- Carries a camera ball from one side and turns with it under a drone; 50 a year.
- Datum: the ball's middle, z up. Ball radius 54 mm, with a flat at x = 43.
- Pan shaft above: 30 mm flange, its face at z = 63. Tilt shaft along x: the same flange, from x = 44 to 48. Each has four M2.5 threads on an 11.5 mm radius at 45°; the screws are 8 mm long and engage 4 mm.
- It turns inside a 116 mm hole, in a sheet from z = 54 to 56, and sways up to 3 mm.
- A loom with a flat plug, 8 x 3 mm, runs hidden from one shaft to the other.
- A round cap, 41 mm across, closes the tilt end at x = 54.5. Its three clips, 6 mm wide and 7 mm long, sit on an 18.4 mm radius.
- Ball 0.5 kg, shocks to 3 g. Light rain.

A curved cable tunnel inside a bracket can't be drilled, and 50 a year won't pay for a mould. Sintered PA12 grows it in one piece.

- An 84 mm disc, 8 mm thick, lies under the pan shaft, and one arm, 44 mm wide, comes down beside the ball. Both keep 1 mm from it. At the sheet the outside follows a 109 mm circle, which leaves 3.5 mm in the hole. The hub round the tilt shaft reaches 58.4 mm from the pan axis, but ends 23 mm below the sheet.
- The ball's 15 N at 3 g bends the arm with about 0.7 N m. Counted only 5.9 mm thick, as at its edges, and without the tunnel's width, it sees under 4 MPa.
- Round 30.2 mm seats centre both flanges. The screw holes are 2.9 mm, so scatter in the print can't pull the shafts aside. The walls under the screws are 4 mm.
- The tunnel is a rectangle of 8.5 x 3.6 mm with 0.5 mm corners and a 9 mm bend. A slot with round ends would stop a square-edged plug: at the plug's 3 mm height it is only 6.9 mm wide, not 8. The bend passes a plug up to 6 mm long.
- Three slots take the cap's clips, and a 1.6 mm hole lets a wire free the lowest.

The model, in FreeCAD:

```python
"""Yoke. A disc under the pan joint, and one arm down to the tilt joint. The ball's middle is the origin."""

import math
import FreeCAD as App
import Part
from FreeCAD import Vector

BALL_R = 54
YOKE_R, YOKE_T, YOKE_W, TILT_X = 42, 8, 44, 44
YOKE_Z = BALL_R + 1
OUTPUT_R = 11.5
OUTPUT_HOLE = 2.9  # ISO 273 medium for M2.5, so that the shaft's flange alone centres the yoke


def sin(angle):
    return math.sin(math.radians(angle))


def cos(angle):
    return math.cos(math.radians(angle))


def ring_of(radius, count, start=0):
    return [(radius * cos(start + 360 * k / count), radius * sin(start + 360 * k / count)) for k in range(count)]


def block(x0, x1, y0, y1, z0, z1):
    return Part.makeBox(x1 - x0, y1 - y0, z1 - z0, Vector(x0, y0, z0))


def posts(d, z0, z1, places=((0, 0),)):
    return [Part.makeCylinder(d / 2, z1 - z0, Vector(x, y, z0)) for x, y in places]


def turned(section):
    points = [Vector(x, 0, z) for x, z in section]
    face = Part.Face(Part.makePolygon(points + points[:1]))
    return face.revolve(Vector(0, 0, 0), Vector(0, 0, 1), 360)


TO_X = App.Placement(Vector(0, 0, 0), App.Rotation(Vector(0, 1, 0), 90))
OUTPUT_BOLTS = ring_of(OUTPUT_R, 4, 45)
YOKE_OUT, YOKE_HUB = BALL_R + 0.5, 31
CLIP_R = 18.4
CLIP_L = 7
CLIPS = [App.Placement(Vector(0, 0, 0), App.Rotation(Vector(0, 0, 1), angle)) for angle in (0, 120, 240)]

top = YOKE_Z + YOKE_T

# The arm, with its inner corner rounded
bend_r = 6
y = -YOKE_W / 2
arc_start = Vector(TILT_X - bend_r, y, YOKE_Z)
arc_middle = Vector(TILT_X - bend_r + bend_r * cos(45), y, YOKE_Z - bend_r + bend_r * sin(45))
arc_end = Vector(TILT_X, y, YOKE_Z - bend_r)
corners = [arc_end, Vector(TILT_X, y, 0), Vector(60, y, 0), Vector(60, y, top), Vector(TILT_X - 16, y, top),
           Vector(TILT_X - 16, y, YOKE_Z), arc_start]
edges = [Part.Arc(arc_start, arc_middle, arc_end).toShape()]
edges += [Part.LineSegment(a, b).toShape() for a, b in zip(corners, corners[1:])]
yoke = Part.Face(Part.Wire(edges)).extrude(Vector(0, YOKE_W, 0))
yoke = yoke.common(posts(2 * YOKE_OUT, -1, top)[0]).removeSplitter()

hub = Part.makeCone(YOKE_HUB, 21, YOKE_OUT - TILT_X, Vector(TILT_X, 0, 0), Vector(1, 0, 0))
yoke = yoke.fuse(hub).removeSplitter()

disc = turned([(0, YOKE_Z), (YOKE_R - 2, YOKE_Z), (YOKE_R, YOKE_Z + 2), (YOKE_R, top), (17, top), (17, top + 2),
               (15.1, top + 2), (15.1, top), (0, top)])
yoke = yoke.fuse(disc).removeSplitter()

# The pan joint's bores
yoke = yoke.cut(posts(OUTPUT_HOLE, YOKE_Z, top, OUTPUT_BOLTS))
yoke = yoke.cut(posts(5, YOKE_Z, YOKE_Z + 4, OUTPUT_BOLTS))
yoke = yoke.cut(posts(10, YOKE_Z + 2, top))

# The tilt joint's bores
for bores in (
    posts(30.2, TILT_X, TILT_X + 4),
    posts(32, TILT_X + 8, 60),
    posts(10, TILT_X, 60),
    posts(OUTPUT_HOLE, TILT_X, 60, OUTPUT_BOLTS),
):
    yoke = yoke.cut([bore.transformed(TO_X.toMatrix()) for bore in bores])

for clip in CLIPS:
    place = (App.Placement(Vector(YOKE_OUT, 0, 0), App.Rotation()) * TO_X * clip).toMatrix()
    slot = block(CLIP_R - 1.8, CLIP_R + 0.2, -3.3, 3.3, -CLIP_L - 0.4, 0)
    catch = block(CLIP_R, CLIP_R + 1.2, -3.3, 3.3, -CLIP_L - 0.4, 2.1 - CLIP_L)
    yoke = yoke.cut(slot.transformed(place))
    yoke = yoke.cut(catch.transformed(place))

wire_hole = Part.makeCylinder(1.6 / 2, YOKE_HUB - CLIP_R, Vector(YOKE_OUT + 1 - CLIP_L, 0, -YOKE_HUB))
yoke = yoke.cut(wire_hole)  # a wire through here frees the lowest clip

# way for the loom; round ends would be too tight for its flat plug
loom_x, loom_z, loom_r = TILT_X + 6.6, YOKE_Z + 4.3, 9
along = block(0, loom_x - loom_r, -8.5 / 2, 8.5 / 2, loom_z - 3.6 / 2, loom_z + 3.6 / 2)
along = along.makeFillet(0.5, [e for e in along.Edges if e.BoundBox.XLength > 1])
end = max(along.Faces, key=lambda f: f.CenterOfMass.x)
centre = Vector(loom_x - loom_r, 0, loom_z - loom_r)
bend = end.revolve(centre, Vector(0, 1, 0), 90)
down = end.rotated(centre, Vector(0, 1, 0), 90).extrude(Vector(0, 0, -centre.z))
loom = along.multiFuse([bend, down]).removeSplitter()
yoke = yoke.cut(loom)

result = yoke.removeSplitter()
Part.show(result)
```
